This plate closes a greased gear case and carries the servo motor that drives it. Take the large wheel's axis as datum.

The case is 296 mm outside and 262 mm in the bore. Seven M8 screws on a 279 mm circle pass through the plate, at every 45° except toward the motor. The wheel's face lies 6 mm inside the case's rim.

The motor's axis is 101 mm out. Its flange is 130 mm square, with a 110 mm pilot 5 mm high, an O-ring of 110 × 2 mm and four M8 screws on a 145 mm diagonal circle. It weighs 10 kg and gives 9.55 N m. An oil seal on its shaft keeps out the grease that comes through the shaft hole. Its pinion, up to 54 mm across, is already on the shaft when the plate goes on.

Grease must go in and out through the plate, but not reach the motor. Some machines hang a sheet guard on the plate, 144 mm wide inside, with M4 screws 145 and 163 mm out. We need 240 a year.

A round lid with a tab toward the motor covers both jobs. I laser-cut it from 20 mm S235 and mill it to 16 mm with a 3 mm spigot. The spigot centres in the case bore with 0.15 mm of play and stays 3 mm off the wheel.

The shaft hole is 57 mm, so the 54 mm pinion passes through with the motor already assembled. Round the motor's pilot a 115 mm rebate, 1.6 mm deep, squeezes the O-ring. The four motor threads are blind and end at least 2 mm short of the other face, so no grease creeps along them.

The tab runs out to 176 mm and is 144 mm wide, so a guard lies flat against its edges, which have M4 threads. Two M8×1 ports for taper plugs sit on the side away from the motor, 110 mm each side of the centre line.

CAD program (CadQuery, mm):

```python
"""Motor plate. The wheel's axis is z, and the motor's lies toward +x. The face that meets the case is at z = -39, with the spigot upward."""

import math
import cadquery as cq

PITCH = {3: 0.5, 4: 0.7, 5: 0.8, 6: 1, 8: 1.25, 10: 1.5, 12: 1.75, 16: 2}
TAP_DRILL = {3: 2.5, 4: 3.3, 5: 4.2, 6: 5, 8: 6.8, 10: 8.5, 12: 10.2, 16: 14}
CLEAR = {3: 3.4, 4: 4.5, 5: 5.5, 6: 6.6, 8: 9, 10: 11, 12: 13.5, 16: 17.5}
WIDE_SLIP = 0.15
PLUG_M = 8
PLUG_PITCH = 1
PLUG_THREAD = 11


def polar(d, angles, centre=0):
    return [(centre + d / 2 * math.cos(math.radians(a)), d / 2 * math.sin(math.radians(a))) for a in angles]


def drill(body, plane, spots, d, depth):
    """Flat-bottomed holes; a positive depth runs along the plane's normal."""
    return body.copyWorkplane(plane).pushPoints(spots).circle(d / 2).cutBlind(depth)


def tap(body, plane, spots, m, depth, way=1):
    """A blind thread, drilled three pitches deeper."""
    body = drill(body, plane, spots, m, way * depth)
    return drill(body, plane, spots, TAP_DRILL[m], way * (depth + 3 * PITCH[m]))


BIG = dict(pilot=110, spigot=5, circle=145, screw=8)  # 2 kW, ordered with the short shaft and the oil seal
MODULE = 2
GEARS = dict(wheel=76, pinion=25)  # teeth
CENTRES = MODULE * (GEARS["wheel"] + GEARS["pinion"]) / 2
CASE_D = 296
CASE_BORE = 262
CASE_H = 39
LID_T = 16
CASE_BOLTS = polar(279, range(45, 360, 45))
LID_PORTS = [(-40, -110), (-40, 110)]  # grease in and out
LID_TAB = (176, 72)
GUARD_SCREWS = (145, 163)

outer = cq.Workplane("XY", origin=(0, 0, -CASE_H - LID_T))
inner = cq.Workplane("XY", origin=(0, 0, -CASE_H))

# Round plate with the motor's tab
tab = (
    cq.Workplane("XY", origin=(LID_TAB[0] / 2, 0, -CASE_H - LID_T))
    .rect(LID_TAB[0], 2 * LID_TAB[1])
    .extrude(LID_T)
    .edges("|Z and >X")
    .fillet(6)
)
lid = (
    cq.Workplane("XY", origin=(0, 0, -CASE_H - LID_T))
    .circle(CASE_D / 2)
    .extrude(LID_T)
    .union(tab)
    .edges("|Z")
    .edges("<X")
    .fillet(11)
)

# Spigot
lid = lid.copyWorkplane(inner).circle((CASE_BORE - WIDE_SLIP) / 2).extrude(3)

# Pilot, O-ring rebate and shaft way. The threads are blind, so no grease passes the O-ring.
motor_axis = [(CENTRES, 0)]
motor_bolts = polar(BIG["circle"], range(45, 360, 90), CENTRES)
lid = drill(lid, outer, motor_axis, BIG["pilot"] + 5, 1.6)
lid = drill(lid, outer, motor_axis, BIG["pilot"], BIG["spigot"] + 1)
lid = drill(lid, outer, motor_axis, 57, LID_T + 3)
lid = tap(lid, outer, motor_bolts, BIG["screw"], BIG["screw"] + 2)

# Case bolts
lid = drill(lid, outer, CASE_BOLTS, CLEAR[8], LID_T)

# Guard screws, in both sides of the tab
for side in (-1, 1):
    flank = cq.Workplane("XZ", origin=(0, side * LID_TAB[1], -CASE_H - LID_T / 2))
    lid = tap(lid, flank, [(x, 0) for x in GUARD_SCREWS], 4, 8, side)

# Grease ports
lid = drill(lid, outer, LID_PORTS, PLUG_M, PLUG_THREAD)
lid = drill(lid, outer, LID_PORTS, PLUG_M - PLUG_PITCH, LID_T + 3)

result = lid
```
